Between a flat grille panel and a centrifugal fan, a ring must lead about 420 m³/h of cabinet air into the wheel without touching it. From the panel's back face and the fan's axis, the wheel's front edge lies 12 mm deep, its eye is 131.5 mm across and it turns at 2,500 rpm; it needs 2 mm of clearance all round and 2 mm of overlap. The panel offers four rivet holes on a 158 mm circle, and the outermost corners of its grille lie on one of 142.4 mm; 3,000 rings are made a year.

Clearance and overlap fix the neck. The eye less 2 mm a side leaves 127.5 mm outside, so a 1.0 mm wall gives a throat of 125.5. The wheel begins 12 mm deep and the ring reaches 14, which gives the 2 mm of overlap.

Air passes the throat at 0.117 / (π/4 x 0.1255²) = 9.5 m/s. A sharp edge would make it break away from the wall, so the entry is a bell of 11 mm radius, followed by 3 mm of straight neck. The bell opens to 147.5 mm, wider than the grille's corners, and no hole is masked.

Outside the bell a flat rim runs to 170 mm and carries four 4.1 mm holes for the rivets. Drawing forms rim, bell and neck in one piece of DC01, a soft steel that suits it. The holes are then pierced and the ring is powder coated, since the steel has no zinc.

CAD program (build123d, mm):

```python
"""Inner inlet ring."""

from build123d import *

SHEET = 1.0
RIVET_HOLE = 4.1
INNER_RING = (170, 125.5, 14)
INNER_RING_CIRCLE = 158
RING_NECK = 3


def four(place, circle):
    return [place * Pos(p.position) for p in PolarLocations(circle / 2, 4, 45).locations]


def pierce(places, d, reach=3):
    with Locations(*places):
        Hole(d / 2, reach)


def inlet_ring(outside, throat, height, circle):
    bell = height - RING_NECK
    with BuildPart() as ring:
        with BuildSketch(Plane.XZ) as half:
            Polygon((throat / 2, 0), (outside / 2, 0), (outside / 2, SHEET), (throat / 2 + SHEET, SHEET), (throat / 2 + SHEET, height), (throat / 2, height), align=None)
            fillet(half.vertices().sort_by_distance((throat / 2 + SHEET, SHEET))[0], bell - SHEET)
            fillet(half.vertices().sort_by_distance((throat / 2, 0))[0], bell)
        revolve()
        pierce(four(Pos(), circle), RIVET_HOLE)
    return ring.part


result = inlet_ring(*INNER_RING, INNER_RING_CIRCLE)
```
